One end of a motorised conveyor pulley hangs on this shaft, which stands still while the drum turns round it. Outward from the inner face of the drum's bearing (50 x 90 x 20 mm), two lip seals for a 40 mm shaft turn with the drum at 28 to 42 mm, and the conveyor's bracket, with an upright 30 mm slot, lies at 60 to 110 mm, beyond which nothing may project; inward, a hub with a 50 mm bore, 61 mm deep, and a 14 mm keyway facing one wall of that slot starts at 10 mm, and a spinning pinion ends at 72 mm. The bracket's middle carries 6.4 kN from belt and weight, always in the same direction, and a start adds up to 843 N m of torque; it works outdoors under hosing, with oil inside the seals, and 1,500 are made a year.

Bending stress is greatest where the 40 mm part begins, 58.5 mm from the bracket's middle: 6,400 N x 58.5 mm / 6,283 mm³ = 60 MPa. A start's 843 N m, if this end takes it all, stresses the flats most: about 115 MPa of shear where they begin, with 6,400 N x 26 mm / 4,806 mm³ = 35 MPa of bending, together equal to √(35² + 3 x 115²) = 202 MPa. C45 yields at 305 MPa or more and carries both, as the load doesn't rotate, and its seal track can be hardened against wear. The shaft is turned from bar and ground on its seats, and painted outside the seals against rust. Each end has a centre hole, 4 mm with a 60 degree mouth 8.5 mm across, so that the seats on both sides of the collar can be ground true to each other; in a chuck the shaft would have to be turned round between them.

A collar, 58 mm across and 10 mm long, is the stop for both bearing and hub. On its outer side the seat is 49.983 mm: the inner ring stands still under a steady load, so it may slide on, and a circlip holds it. On the inner side 58 mm of shaft is 0.055 mm tight in the hub, with a 50 mm keyway as a second hold against torque. 

Two flats, 29.8 mm apart and 51 mm long, fit the slot and stop the shaft from turning. They begin at 59 mm, 1 mm short of the bracket: if they began level with its face, the 1 mm fillet at their shoulders would foul the slot's edges over the first 0.6 mm. The end is flush with the bracket.

The part in build123d (millimetres):

```python
"""Solid shaft."""

import math
from build123d import *

edge_break = 0.3
face_length = 600
drum_bearing, drum_bearing_depth = (50, 90, 20), 35  # NU210 takes belt and tooth force at the gear end and lets the drum grow; 6210 locates it at the other
drum_bearing_play = 0.017
shaft_d, across_flats, flat_length, bracket_span = 40, 29.8, 51, 650  # the flats lie in the 30 mm slots of the conveyor's brackets, which are 50 thick; the fillet at their shoulders stays outside
shaft_collar_d, shaft_seat_length, shaft_hub_d, shaft_hub_length = 58, 26.5, 50, 58
shaft_key = (14, 9, 50, 5.5, 3.8)  # DIN 6885: width, height, length, depth in shaft and in hub
shoulder_arc = 78  # the shoulder of each flat is broken over this angle, down to its fillet
shaft_press = 0.055
stub_fillet = 1
keyway_fillet = 0.5
centre_d, centre_mouth_d, centre_depth = 4, 8.5, 7.4  # in each end, so that the seats on both sides of the collar are ground on one axis
undercut_width, undercut_depth, undercut_fillet, undercut_ramp = 3, 0.4, 0.6, 15  # for the grinding wheel, at each shoulder of a seat
drum_clip = (2, 47, 2.15, 6.9, 5.1, 2.5, 6.3)
face_z = face_length / 2
drum_bearing_z = face_z - drum_bearing_depth
carrier_hub_z = drum_bearing_z - 10


def tan(degrees):
    return math.tan(math.radians(degrees))


def polar(radius, degrees, z=0):
    return Vector(radius * math.cos(math.radians(degrees)), radius * math.sin(math.radians(degrees)), z)


def radial(radius, degrees, z=0):
    """A place on a cylinder, with z pointing outward and x along the drum."""
    return Location(Plane(polar(radius, degrees, z), x_dir=(0, 0, 1), z_dir=polar(1, degrees)))


def outline(*corners, plane=Plane.XY):
    """A sketch through corners (u, v), or (u, v, radius) where one is rounded."""
    with BuildSketch(plane) as sketch:
        with BuildLine():
            Polyline(*[c[:2] for c in corners], close=True)
        make_face()
        for u, v, *radius in corners:
            if radius:
                fillet(sketch.vertices().sort_by_distance((u, v, 0))[0], radius[0])
    return sketch.sketch


def half_section(*corners):
    """Half the section of a round piece, through corners (r, z)."""
    return outline(*corners, plane=Plane.XZ)


def centre_hole(z, inward):
    """Corners of a 60 degree centre hole in the end face at z, from its point to its mouth."""
    pilot, mouth = centre_d / 2, centre_mouth_d / 2
    return [(0, z + inward * (centre_depth + pilot / tan(59))), (pilot, z + inward * centre_depth), (pilot, z + inward * (mouth - pilot) / tan(30)), (mouth, z)]


def undercut(radius, z, way):
    """Corners from a seat of that radius, which lies on that side of z, to its shoulder at z."""
    floor = radius - undercut_depth
    return [(radius, z + way * undercut_width), (floor, z + way * (undercut_width - undercut_depth / tan(undercut_ramp))), (floor, z, undercut_fillet)]


def shaft_keyway(key, shaft, z):
    """The room of a closed keyway on the +x side of a shaft, centred at z."""
    width, height, length, depth, _ = key
    with BuildPart() as room:
        with BuildSketch(Plane(radial(shaft / 2 - depth, 0, z))):
            SlotOverall(length, width)
        extrude(amount=height)
        fillet(room.faces().sort_by(Axis.X)[0].edges(), keyway_fillet)
    return room.part


collar_length = drum_bearing_z - carrier_hub_z
extra = 0

flats, seat, hub, stub = bracket_span / 2 - drum_bearing_z - stub_fillet, (drum_bearing[0] - drum_bearing_play) / 2, (shaft_hub_d + shaft_press) / 2, shaft_d / 2
tip, foot, clip = flats + flat_length + extra, -collar_length - shaft_hub_length, drum_bearing[2]
with BuildPart() as shaft:
    revolve(half_section(
        *centre_hole(foot, 1), (hub - 1, foot), (hub, foot + 3), *undercut(hub, -collar_length, -1), (shaft_collar_d / 2, -collar_length), (shaft_collar_d / 2, 0), *reversed(undercut(seat, 0, 1)),
        (seat, clip), (drum_clip[1] / 2, clip), (drum_clip[1] / 2, clip + drum_clip[2]), (seat, clip + drum_clip[2]),
        (seat, shaft_seat_length - 1), (seat - 1, shaft_seat_length), (stub, shaft_seat_length, stub_fillet), (stub, tip - 1), (stub - 0.5, tip), *reversed(centre_hole(tip, -1)),
    ), Axis.Z)
    for side in (-1, 1):
        flat, beside = side * across_flats / 2, side * shaft_d
        extrude(half_section((flat, flats, stub_fillet), (beside, flats), (beside, tip), (flat, tip)), shaft_d, both=True, mode=Mode.SUBTRACT)
        extrude(half_section((flat - side * edge_break, tip), (flat, tip - edge_break), (flat, tip)), shaft_d, both=True, mode=Mode.SUBTRACT)
        corner = half_section((stub - edge_break, flats), (stub + edge_break, flats - 2 * edge_break), (stub + edge_break, flats))
        revolve(corner.rotate(Axis.Z, 90 - 90 * side - shoulder_arc / 2), Axis.Z, shoulder_arc, mode=Mode.SUBTRACT)
    add(shaft_keyway(shaft_key, shaft_hub_d, foot + shaft_hub_length / 2), mode=Mode.SUBTRACT)

result = shaft.part
```
